A drone's camera looks out of a small head that the user tilts by fingertip. The head closes round the lens module from two sides, and this is the part for it: 200,000 a year, two to a camera.

Datum: the crossing of tilt axis and lens axis; forward is minus.

- Module: barrel 5.2 mm across, reaching forward to -7.1. Behind it is a sensor block 7.8 mm square, from -2 to +1. A flat ribbon, 6 x 0.3 mm, leaves to the rear on the lens axis. The picture must stay upright.
- Camera case: an opening 14.6 mm wide, with round bearings of 3.25 mm reaching 9.5 mm to either side.
- Stops in the case: one meets a face 1.7 mm off the lens axis, 7 to 9 mm behind the datum, when the lens is level. The other meets the opposite face after 30 degrees. The first is the floor of a notch 9.4 mm wide.
- A foam pad presses on the head from 6.3 mm off the axis.

Loads are those of a finger.

Both halves can be the same moulding, which saves a mould. Each has a 1.0 mm pin on one side and a 1.1 mm hole on the other, 5.1 mm from the middle, so that a half turned over fits its twin. They are glued.

The shape is a 14 mm round body in ABS with 0.9 mm walls. The foam pad then presses about 0.7 mm deep at every angle and holds the setting by friction. Half trunnions of 3 mm reach 9.2 mm to either side.

Two ribs inside form a pocket with 0.05 mm of play round the sensor block. They hold it square, so that the picture does not lean, and fix its depth. The barrel lies in a bore of 5.25 mm.

A lug at the rear, 8.4 mm wide, reaches 9 mm from the axis and meets the case's stops at both ends of the tilt. A flat slot through it, 6.5 mm wide, leads the ribbon out without a fold.

The model, in CadQuery:

```python
"""Lens head half."""

import math
import cadquery as cq

WALL, SKIN = 1, 0.9  # ribs and the walls round pin and hole, and the head's outer wall
HEAD_R = 7
HEAD_NOSE = 7.6
HEAD_LUG = (9, 1.7)
TRUNNION_D = 3
LENS_D = 5.2
SENSOR_W, SENSOR_Y, SENSOR_PLAY, RIBBON_W, RIBBON_T, HEAD_LUG_HALF = 7.8, (-2, 1), 0.05, 6, 0.3, 4.2
HEAD_PIN, HEAD_PIN_D = (5.1, -3.5), 1


def prism(width, y0, y1, z0, z1, draft=0):
    """A panel centred on x at z0, drawn up to z1; it narrows on the way by the draft."""
    base = cq.Workplane("XY", origin=(0, (y0 + y1) / 2, z0))
    return base.rect(width, y1 - y0).extrude(z1 - z0, taper=draft)


def post(at, d, z0, z1, draft=0):
    """A round of diameter d at z0, drawn to z1; it narrows on the way by the draft."""
    base = cq.Plane((at[0], at[1], z0), (0.8, 0.6, 0), (0, 0, z1 - z0))
    height = abs(z1 - z0)
    if not draft:
        return cq.Workplane(base).circle(d / 2).extrude(height)
    cone = cq.Solid.makeCone(d / 2, d / 2 - height * math.tan(math.radians(draft)), height)
    return cq.Workplane(obj=cone.moved(cq.Location(base)))


def head_body(depth=0):
    r, nose = HEAD_R - depth, HEAD_NOSE - depth
    return (
        cq.Workplane("XY")
        .moveTo(0, r)
        .threePointArc((r * math.sqrt(0.5), r * math.sqrt(0.5)), (r, 0))
        .lineTo(r, 1.6 - nose)
        .lineTo(r - 0.8, 0.7 - nose)
        .lineTo(0, -nose)
        .close()
        .revolve(360, (0, 0), (0, 1))
    )


def make_lens_head_half():
    """Two of these close round the lens module, each with a pin for the other's hole. Two ribs hold the sensor square and at its depth; the lug behind stops the tilt, and its slot leads the ribbon out flat."""
    pocket = SENSOR_W / 2 + SENSOR_PLAY
    front, back = SENSOR_Y[0] - SENSOR_PLAY, SENSOR_Y[1] + SENSOR_PLAY
    x, y = HEAD_PIN

    room = head_body(SKIN)
    for y0, y1 in ((front - WALL, front), (back - 0.7, back + WALL)):
        room = room.cut(prism(2 * HEAD_R, y0, y1, 0, HEAD_R, -0.6))
    for way in (1, -1):
        room = room.cut(post((way * x, y), HEAD_PIN_D + 2 * WALL, 0, HEAD_R, -0.6))

    trunnions = cq.Workplane("YZ", origin=(-9.2, 0, 0)).circle(TRUNNION_D / 2).extrude(18.4)
    lens = cq.Workplane("XZ", origin=(0, -1, 0)).circle((LENS_D + 0.05) / 2).extrude(9)
    half = (
        head_body()
        .union(trunnions)
        .union(prism(2 * HEAD_LUG_HALF, HEAD_R - 2.5, HEAD_LUG[0], -HEAD_LUG[1], HEAD_LUG[1]))
        .cut(room)
        .cut(lens)
    )

    # Pocket, slot, pin and hole
    half = (
        half.cut(prism(2 * pocket, front, back, -1, pocket))
        .cut(prism(RIBBON_W + 0.5, 0, HEAD_LUG[0] + 1, -1, RIBBON_T))
        .cut(post((-x, y), HEAD_PIN_D + 0.1, -1, 1.6))
        .intersect(cq.Workplane("XY").box(30, 30, 10, centered=(True, True, False)))
    )
    pin = post(HEAD_PIN, HEAD_PIN_D, 0.5, -0.9).union(post(HEAD_PIN, HEAD_PIN_D, -0.9, -1.2, 30))
    return half.union(pin)


result = make_lens_head_half()
```
